Body of a hand-squeezed brake piston spreader, held in the palm. Points are (mm behind its front face, height from the 8 mm push rod's axis).

- Front: an M14 x 1.5 hollow screw clamps a plate on, reaches 15.5 deep and pulls 1.7 kN. Caliper fingers pass, 45 apart.
- Two plates, 17 wide, heights 9.5 to -17.5, move between 24 and 36.
- Behind them a 10.8 sleeve slides on the axis; a 13.2 spring round it seats at 52.8.
- Trigger: cheeks 9.7 apart, 6 mm pin at (35, -25.5), 2 kN. Stop its 8 mm roller at (40, -14.5) when open, and its front wall, then from (27, -41) to (29, -47), when closed.
- Lock lever, 20 wide, slotted 8.2 from height 11.5 up: its top pushes back at (60.5, 15.7) with 1.6 kN. Stop its front face at (58.7, -16.5).

Damp, salt. 20,000 yearly.

So many faces must keep their places round one axis that I make a single pressure die casting in aluminium A380, powder coated. Slides at both ends of the axis form the nose and the rear wall, and the two guides are then drilled in line from the front.

A 6 mm web carries a 16 mm rim down the back of the grip, which spreads the load on the palm. The nose is 40 mm across and clears the fingers. The lever pushes back 15.7 mm above the axis, so a top rib runs over the window near that line. The lug behind it is 15 mm wide, with an ear on each side of the rib for the slotted lever, and the rib is notched to clear the slot's root.

The pivot's hub is 8.6 mm thick. The 1.1 mm of side play takes up coating and casting scatter, so its faces stay as cast. A step in the window stops the roller, a buttress on the web stops the trigger, and a nib on the rear wall stops the lever.

The model, in CadQuery:

```python
"""Frame."""

import cadquery as cq
from math import copysign, cos, degrees, radians, tan

DRAFT = 2
NOSE_D, NOSE_T, NOSE_CONE = 40, 4.5, 6
BOSS_D, BOSS_END = 21.5, 18.5
WALL_FRONT, WALL_REAR, WALL_BOSS_D = 49.3, 54, 20.5
WALL_BORE, SEAT_D, SEAT_DEPTH = 11, 13.8, 1.2  # the sleeve's bore and the lock spring's seat
POCKET_UP, POCKET_H, POCKET_W, POCKET_DEPTH = 11.8, 4.6, 9, 14  # cores out the wall over the boss, behind the plate
RIM_W, RIM_R, WEB_R, ROOT_R = 16, 1, 0.8, 1.5
WEB_T, PAD_T = 6, 7  # the web, and its thicker part under the window
HUB_D, HUB_T = 12, 8.6  # carries the pivot and guides the trigger's cheeks
WINDOW_TOP, WINDOW_FLOOR, STEP_TOP, RIM_TOP, RIB_UNDER, WINDOW_R = 13, -19, -9, 16.5, 10, 2.5
CROWN = 28.5  # the top rib has a 4 mm flat here for the gate
NIB_TOP, NIB_UNDER, NIB_R = -14.5, -18.3, 1.8
LUG_W, LUG_R, EAR_R = 15, 6, 1.5  # across its ears, the crown that the fork rocks on, and the ears' roots
MARK_D, MARK_DEPTH = 3.4, 0.5
MARKS = {RIM_W: [(9, 13.5), (41.5, 14.8), (52.5, -16.4), (62, -52)], LUG_W: [(64.4, 12.2)], WEB_T: [(9, -17), (25, -25.5)]}
PIVOT, DRIVE = (35, -25.5), (40, -14.5)
RIVET_HOLE = 6
ROLLER_D = 8
SQUEEZE = 28  # a buttress on the web stops the trigger over 4 mm clear of the grip, so that the hand isn't nipped
THREAD_D = 14
SLEEVE_D, SLEEVE_L = 10.8, 23
SLEEVE_LEAD = 0.3  # leads its rear end through the lock spring
LEVER_T = 3
LEVER_TILT = 8.2
RELEASE = 6
FORK_W, FULCRUM_UP = WEB_T + 2.2, 15.5
NOTCH_TOP = 12.2
NOTCH_PLAY = 0.5
NOTCH_RISE, LUG_KNEE = 1.5, 0.4  # the notch's roof climbs rearward and the lug falls away under the fulcrum, so that only the ears take the lever's load
LEVER_LAND = 1.5
GRIP_REAR = DRIVE[0] - ROLLER_D / 2
STEP_X = DRIVE[0] + ROLLER_D / 2
LOCK_SEAT = WALL_REAR - SEAT_DEPTH
LEAN = tan(radians(LEVER_TILT))
LEVER_FRONT = GRIP_REAR + SLEEVE_L + (SLEEVE_D / 2 - SLEEVE_LEAD) * LEAN  # its front face and the middle of its land, on the rod's axis
LEVER_X = LEVER_FRONT + LEVER_LAND / 2 / cos(radians(LEVER_TILT))
ON_LEVER = cq.Location((LEVER_X, 0, 0), (0, 0, 1), LEVER_TILT) * cq.Location((-LEVER_LAND / 2, 0, 0))
FULCRUM = cq.Vector((ON_LEVER * cq.Location((LEVER_T, FULCRUM_UP, 0))).toTuple()[0])
LUG_X = FULCRUM.x - FORK_W / 2 * tan(radians(DRAFT))
RELEASED = cq.Location(FULCRUM, (0, 0, 1), LEVER_TILT - RELEASE) * cq.Location((-LEVER_T, -FULCRUM.y, 0))  # the front face of the pressed lever
NIB_X = (RELEASED * cq.Location((0, NIB_UNDER + NIB_R, 0))).toTuple()[0][0]
NOTCH_X = (RELEASED * cq.Location((-NOTCH_PLAY, RIB_UNDER, 0))).toTuple()[0][0]
LIP, UNDER_LIP = cq.Vector(-14, -10, 0), cq.Vector(-14.8, -16, 0)  # the front wall's top end, which pushes the buttress into the frame
SQUEEZED = cq.Location((PIVOT[0], PIVOT[1], 0), (0, 0, 1), SQUEEZE)
BUTTRESS_ROOT = (SQUEEZED * cq.Location(LIP + (UNDER_LIP - LIP) * -0.7)).toTuple()[0]
BUTTRESS_TIP = (SQUEEZED * cq.Location(LIP + (UNDER_LIP - LIP) * 1.2)).toTuple()[0]
RIM = [(3, RIM_TOP, 0), (3, 0, 0), (BOSS_END, 0, 0), (BOSS_END, WINDOW_TOP, 1.5), (WALL_FRONT, WINDOW_TOP, 9), (WALL_FRONT, -40, 18),
       (59.5, -50.5, 2), (48.7, -60, 14), (56.5, -122, 45), (50.3, -138.5, 1.5), (54.3, -140, 2), (60.8, -121, 45), (53.5, -56, 9),
       (72, -56.5, 2), (WALL_REAR, -38.3, 16), (WALL_REAR, NIB_UNDER, 1.5), (NIB_X, NIB_UNDER, NIB_R), (NIB_X, NIB_TOP, NIB_R),
       (WALL_REAR, NIB_TOP, 1.5), (WALL_REAR, RIM_TOP, 13)]
WEB = [(0.5, 19.5, 1), (0.5, -16, 1), (14, -29.5, 40), (BUTTRESS_ROOT[0], BUTTRESS_ROOT[1], 6), (BUTTRESS_TIP[0], BUTTRESS_TIP[1], 1.5),
       (38.9, -38, 2.5), (51.5, -134, 1), (54.5, -134, 1), (58.7, -121, 45), (51.3, -61, 9), (62, -51, 2),
       (52, -39, 9), (52, 4, 9), (54.5, RIB_UNDER, 2.5), (NOTCH_X, RIB_UNDER, 1), (NOTCH_X, NOTCH_TOP, 1.3), (64.6, NOTCH_TOP + NOTCH_RISE, 1),
       (64.6, 15.5, 1), (53.5, CROWN, 24), (32.5, CROWN, 21), (16.5, 19.5, 25)]
WINDOW = [(BOSS_END - 2, 15, 0), (BOSS_END - 2, -5, 0), (BOSS_END, -7, 0), (BOSS_END, WINDOW_FLOOR, WINDOW_R), (STEP_X, WINDOW_FLOOR, 3),
          (STEP_X, STEP_TOP, 1.5), (51, STEP_TOP, 0), (51, 14, 9)]
PAD = [(21, WINDOW_FLOOR - 0.3, 1.2), (21, -22, 1.2), (28, -22, 1), (28, -32.5, 5), (41, -32.5, 4), (44, -29, 4), (52, -29, 0),
       (52, STEP_TOP - 0.3, 0), (STEP_X + 0.3, STEP_TOP - 0.3, 1.5), (STEP_X + 0.3, WINDOW_FLOOR - 0.3, 3)]
NOSE = [(0, 0, 0), (NOSE_T + NOSE_D / 2 * tan(radians(NOSE_CONE)), 0, 0), (NOSE_T, NOSE_D / 2, ROOT_R), (0, NOSE_D / 2, 0)]
LUG = [(LUG_X, FULCRUM.y - LUG_KNEE, LUG_R), (63, 8.6, 1.5), (68, 11, 2), (64, 18.6, 2.5), (LUG_X, 18.6, 1.3)]


def outline(corners, inset=0, height=0):
    """The edges through corners (anticlockwise), each rounded by its own radius, all moved inward by inset."""
    rounds = []
    for before, corner, after in zip(corners[-1:] + corners[:-1], corners, corners[1:] + corners[:1]):
        here = cq.Vector(corner[0], corner[1], height)
        into = (here - cq.Vector(before[0], before[1], height)).normalized()
        out = (cq.Vector(after[0], after[1], height) - here).normalized()
        side, half = into.cross(out).z, into.getAngle(out) / 2
        here = here + (out - into) * (inset / side)
        radius = corner[2] - inset * copysign(1, side) if corner[2] else 0
        reach = radius * tan(half)
        middle = here + (out - into).normalized() * (radius / cos(half) - radius)
        rounds.append((radius, here - into * reach, middle, here + out * reach))
    edges = []
    for (radius, start, middle, end), following in zip(rounds, rounds[1:] + rounds[:1]):
        if radius:
            edges.append(cq.Edge.makeThreePointArc(start, middle, end))
        edges.append(cq.Edge.makeLine(end, following[1]))
    return edges


def slab(corners, width, edge=0, lean=DRAFT):
    """One die half's share of a drafted wall, with its top edge rounded."""
    foot = outline(corners)
    top = outline(corners, width / 2 * tan(radians(lean)), width / 2)
    faces = [cq.Face.makeFromWires(cq.Wire.assembleEdges(edges)) for edges in (foot, top)]
    for low, high in zip(foot, top):
        if low.geomType() == "CIRCLE":  # a rounded corner's wall is part of a cone
            centre = low.arcCenter()
            points = [low.startPoint(), high.startPoint(), high.arcCenter(), centre]
            section = cq.Face.makeFromWires(cq.Wire.makePolygon(points, close=True))
            angle = degrees(low.Length() / low.radius())
            wedge = cq.Solid.revolve(section, angle, centre, centre + low.normal())
            faces.append(cq.Workplane(obj=wedge).faces("%CONE").val())
        else:
            points = [low.startPoint(), low.endPoint(), high.endPoint(), high.startPoint()]
            faces.append(cq.Face.makeFromWires(cq.Wire.makePolygon(points, close=True)))
    body = cq.Workplane(obj=cq.Solid.makeSolid(cq.Shell.makeShell(faces)))
    return body.faces(">Z").edges().fillet(edge) if edge else body


def boss(start, end, diameter):
    """Half a barrel round the rod, with drafted ends."""
    barrel = cq.Workplane("YZ").circle(diameter / 2).extrude(end + 1)
    return (
        cq.Workplane("XY", origin=((start + end) / 2, 0, 0))
        .rect(end - start, 2 * diameter)
        .extrude(diameter, taper=DRAFT)
        .intersect(barrel)
    )


def roots(casting, *places):
    """The edges on the web's face that lie nearest to places."""
    edges = casting.edges().filter(lambda edge: abs(edge.Center().z - WEB_T / 2) < 0.01).vals()
    points = [cq.Vertex.makeVertex(x, y, 0) for x, y in places]
    return casting.newObject([min(edges, key=lambda edge: edge.distance(point)) for point in points])


def frame_casting():
    """The frame's outside, as the two die halves form it, parted on z = 0."""
    casting = (
        slab(WEB, WEB_T, WEB_R)
        .cut(slab(WINDOW, RIM_W, lean=-DRAFT))
        .union(slab(RIM, RIM_W, RIM_R))
        .union(slab(LUG, LUG_W, WEB_R))
    )
    casting = roots(casting, (WALL_REAR, -90), (PIVOT[0], RIM_TOP)).fillet(ROOT_R)  # along the grip and the top rib
    casting = roots(casting, (FULCRUM.x, FULCRUM.y)).fillet(EAR_R)
    hub = cq.Workplane("XY", origin=(PIVOT[0], PIVOT[1], 0)).circle(HUB_D / 2).extrude(HUB_T / 2, taper=DRAFT)
    nose = cq.Workplane(obj=cq.Wire.assembleEdges(outline(NOSE))).toPending().revolve(360, (0, 0, 0), (1, 0, 0))
    casting = (
        casting.union(slab(PAD, PAD_T))
        .union(hub)
        .union(boss(2, BOSS_END, BOSS_D))
        .union(boss(WALL_FRONT, WALL_REAR, WALL_BOSS_D))
        .mirror("XY", union=True)
        .union(nose)
    )
    back = casting.faces("%CONE").filter(lambda face: NOSE_T < face.Center().x < NOSE_T + 2).sort(lambda face: face.Area())[-2:]
    casting = (
        back.edges()
        .filter(lambda edge: not (edge.geomType() == "CIRCLE" and edge.radius() > BOSS_D / 2 + 1))
        .fillet(RIM_R)
    )
    for width, places in MARKS.items():  # ejector marks
        marks = cq.Workplane("XY", origin=(0, 0, width / 2 - MARK_DEPTH)).pushPoints(places).circle(MARK_D / 2).extrude(MARK_DEPTH)
        casting = casting.cut(marks)
    return casting


def nose_pocket():
    low, high, side = POCKET_UP - POCKET_H / 2, POCKET_UP + POCKET_H / 2, POCKET_W / 2
    pocket = slab([(low, -side, 2), (high, -side, 2), (high, side, 2), (low, side, 2)], 2 * POCKET_DEPTH, 1)
    return cq.Workplane(obj=pocket.val().moved(cq.Plane.named("YZ").location))


thread = cq.Workplane("YZ").circle(THREAD_D / 2).extrude(BOSS_END + 1)
bore = cq.Workplane("YZ", origin=(WALL_FRONT - 1, 0, 0)).circle(WALL_BORE / 2).extrude(WALL_REAR - WALL_FRONT + 2)
seat = cq.Workplane("YZ", origin=(LOCK_SEAT, 0, 0)).circle(SEAT_D / 2).extrude(SEAT_DEPTH + 1)
rivet = cq.Workplane("XY", origin=(PIVOT[0], PIVOT[1], 0)).circle(RIVET_HOLE / 2).extrude(HUB_T, both=True)

result = frame_casting().cut(nose_pocket()).cut(thread).cut(bore).cut(seat).cut(rivet)
```
